Design the cutting blade of a pair of pruning shears. Users replace it in the field, so any spare must fit any tool.

Datum: pivot centre, x towards the jaws.

- It turns with a steel holder that lies flat on one face, and is centred by a 9.96 mm journal.
- Two 5 mm dowels at (9.5, 2) and (-9.5, -2) stand 2.24 mm out of the holder and drive it with 1,545 N each. Their spacing may differ by 0.07 mm from tool to tool. They must not touch the hook.
- An M4 screw, 12 mm out at 236°, may just reach through the holder.
- A steel hook slides on the other face. When shut, its edge is an arc of 43 mm radius about (29, 36), ending near (65, 13). The blade must pass it by at least 1 mm everywhere.
- It cuts live wood, and now and then soft wire, in rain and sap.
- 100,000 a year, plus spares.

An edge that works in sap and rain needs hard steel that resists rust: 420 stainless, blanked, drilled, hardened to about 55 HRC, then ground and blackened.

The blade is 2.8 mm thick, which keeps the dowels 0.56 mm clear of the hook. The bore is 10 mm and does the centring. The dowel holes are 5.1 mm, so the spread in spacing does not stop a spare from fitting; the blade can rock 0.3° each way for it. All three holes are ground in one holding. A 5 mm slot in the hub's rim clears the lock screw.

The edge is a 43 mm arc about (30.5, 30), 6.2 mm from the hook's centre when shut, so it still passes the hook by about 4 mm at the point. The hook side stays flat. On the other side a 25° edge about 1 mm wide runs into an 11° bevel, thin enough to follow through wood. Wire goes in a notch of 2.6 mm radius at the root, away from the main edge.

The part in CadQuery (millimetres):

```python
"""Blade."""

import math
import cadquery as cq


def polar(r, angle, at=(0, 0)):
    return at[0] + r * math.cos(math.radians(angle)), at[1] + r * math.sin(math.radians(angle))


BLADE_T = 2.8
HUB_R = 14.5
BORE_D = 10
BLADE_BACK = [(0, HUB_R, 0), (0, -15, 0), (70, -15, 0), (70, 9, 0), (30, 11, 300)]
EDGE_AT, EDGE_R, TIP_R = (30.5, 30), 43, 0.8
BEVEL_W, BEVEL_ANGLE, EDGE_ANGLE = 13, 11, 25
BEVEL_FROM, BEVEL_TO = 245, 345              # degrees about EDGE_AT
NOTCH_AT, NOTCH_R = (13.5, -9.8), 2.6        # wire cutter
PINS_AT = [(9.5, 2), (-9.5, -2)]
PIN_D = 5
PIN_HOLE_D = PIN_D + 0.1
SCREW_R = 12
SCREW_ANGLE = 236
SCREW_D = 4


def blade_back():
    """The blade's straight sides, with the large radius in its back."""
    start, *corners, tip, (x, y, radius) = BLADE_BACK
    to_tip = math.degrees(math.atan2(tip[1] - y, tip[0] - x))
    to_hub = math.degrees(math.atan2(start[1] - y, start[0] - x))
    tangent = radius / math.tan(math.radians((to_hub - to_tip) / 2))
    return (
        cq.Workplane("XY")
        .polyline([c[:2] for c in (start, *corners, tip)])
        .lineTo(*polar(tangent, to_tip, (x, y)))
        .tangentArcPoint(polar(tangent, to_hub, (x, y)), relative=False)
        .close()
        .extrude(BLADE_T)
    )


def round_off(body, radius, *places):
    for at in places:
        nearest = cq.selectors.NearestToPointSelector((*at, BLADE_T / 2))
        body = body.edges("|Z").edges(nearest).fillet(radius)
    return body


def blade_blank():
    # room for the lock screw's tip
    screw_slot = (
        cq.Workplane("XY")
        .center(HUB_R, 0)
        .slot2D(2 * (HUB_R - SCREW_R) + SCREW_D + 1, SCREW_D + 1)
        .extrude(BLADE_T)
        .rotate((0, 0, 0), (0, 0, 1), SCREW_ANGLE)
    )
    body = (
        blade_back()
        .intersect(cq.Workplane("XY").center(*EDGE_AT).circle(EDGE_R).extrude(BLADE_T))
        .union(cq.Workplane("XY").circle(HUB_R).extrude(BLADE_T))
        .cut(cq.Workplane("XY").center(*NOTCH_AT).circle(NOTCH_R).extrude(BLADE_T))
        .cut(screw_slot)
    )
    return round_off(body, TIP_R, BLADE_BACK[3][:2], *(polar(HUB_R, SCREW_ANGLE + side * 10) for side in (1, -1)))


def bevels():
    """The wide bevel and the edge: radius at which each meets the flat back, and angle."""
    return [(EDGE_R - BEVEL_W + BLADE_T / math.tan(math.radians(BEVEL_ANGLE)), BEVEL_ANGLE), (EDGE_R, EDGE_ANGLE)]


blade = blade_blank()
bevel_plane = cq.Plane(
    origin=(*EDGE_AT, 0),
    xDir=(*polar(1, BEVEL_FROM), 0),
    normal=(*polar(1, BEVEL_FROM - 90), 0),
)
for radius, angle in bevels():
    slope = math.tan(math.radians(angle))
    blade = blade.cut(
        cq.Workplane(bevel_plane)
        .polyline([(radius + 1, -slope), (radius + 1, BLADE_T + 1), (radius - (BLADE_T + 1) / slope, BLADE_T + 1)])
        .close()
        .revolve(BEVEL_TO - BEVEL_FROM, (0, 0), (0, 1))
    )

blade = blade.faces(">Z").workplane(origin=(0, 0, 0)).hole(BORE_D)
blade = blade.faces(">Z").workplane(origin=(0, 0, 0)).pushPoints(PINS_AT).hole(PIN_HOLE_D)

result = blade
```
